Four battery packs lie side by side in a drone's bay, each kept in by a hand lever. Design the bar that carries these levers across the front. Datum: the bay's centreline, at mid-height of the rail behind the front panel; z is up.

- Lever pivots, M3: x = -144.5, -57.5, 29.5 and 116.5, z = 0. Levers reach 35 mm and swing half a turn through the -x side.
- 7 mm to the -x side of each pivot, a 4 mm ball plunger, 9 long, must rest on the panel and stand 3 mm proud of the bar.
- Rail: M3 threads at x = ±100, z = 0. Panel: 3.4 mm holes at x = ±183, z = -8 and 5.
- Packs slide out above z = 6, as far as x = ±171. A carton passes below z = -9, within x = ±154.

A pack pushes outward with 38 N in a jolt. We build 20 a year.

The bar must fit between packs above and a carton below, so it is 10 mm high: z = -5 to 5. The plungers fix its thickness, since 9 mm less 3 mm proud leaves 6.

I cut it by laser from 6 mm aluminium 6061, then drill and tap it. The plunger holes are finished to 3.97 mm for a press fit.

A 10 mm bar has no height for two bolts one above the other. Beyond x = ±175, outside the packs, it widens into pads from z = -14 to 11 that take both. These bolts also lie just outside the end lever's sweep. The lever at x = 116.5 does sweep across the screw at x = 100, so the screws at ±100 are countersunk flush.

For bending I put two packs' load in the middle of the 200 mm between those screws: 76 × 200 / 4 = 3,800 N mm. At a plunger hole, 6 mm of width remain, which gives 105 MPa, less than half of yield.

The model, in CadQuery:

```python
"""Crossbar. Z points out of the bay."""

import cadquery as cq

M3_CLEAR = 3.4
M3_SINK = 6.8
PLUNGER_HOLE = 3.97
RAIL_CROSS_HOLE = 100
CROSSBAR_SIZE, CROSSBAR_END, CROSSBAR_BOLT_X, CROSSBAR_BOLT_ZS = (378, 6, 10), (175, -14, 11), 183, (-8, 5)
PACK_PITCH = 87
PACK_XS = [PACK_PITCH * (k - 1.5) for k in range(4)]
LATCH_XS = [x - 14 for x in PACK_XS]
LATCH_PIN = 7
SIDES = (1, -1)


def left_and_right(half):
    return half + [(-x, y) for x, y in half[::-1] if x]


CROSSBAR_BOLTS = [(s * CROSSBAR_BOLT_X, z) for s in SIDES for z in CROSSBAR_BOLT_ZS]


def crossbar_outline():
    """A bar with a pad at each end."""
    (length, _, height), (start, low, high) = CROSSBAR_SIZE, CROSSBAR_END
    return left_and_right([(start, -height / 2), (start, low), (length / 2, low), (length / 2, high), (start, high), (start, height / 2)])


length, thickness, height = CROSSBAR_SIZE

bar = (
    cq.Workplane("XY")
    .polyline(crossbar_outline())
    .close()
    .extrude(-thickness)
    # pad corners
    .edges("|Z and (>Y or <Y)")
    .fillet(2)
    # inner corners between bar and pads
    .edges("|Z")
    .edges(cq.selectors.BoxSelector((-length / 2, -height / 2 - 1, -thickness), (length / 2, height / 2 + 1, 0)))
    .edges(cq.selectors.BoxSelector((-CROSSBAR_END[0] - 1, -height, -thickness), (CROSSBAR_END[0] + 1, height, 0)))
    .fillet(1)
)

bar = (
    bar.faces(">Z")
    .workplane(origin=(0, 0, 0))
    .pushPoints([(x, 0) for x in LATCH_XS])
    .hole(3)
    .pushPoints([(x - LATCH_PIN, 0) for x in LATCH_XS])
    .hole(PLUNGER_HOLE)
    .pushPoints(CROSSBAR_BOLTS)
    .hole(M3_CLEAR)
    .pushPoints([(s * RAIL_CROSS_HOLE, 0) for s in SIDES])
    .cskHole(M3_CLEAR, M3_SINK, 90)
)

result = bar
```
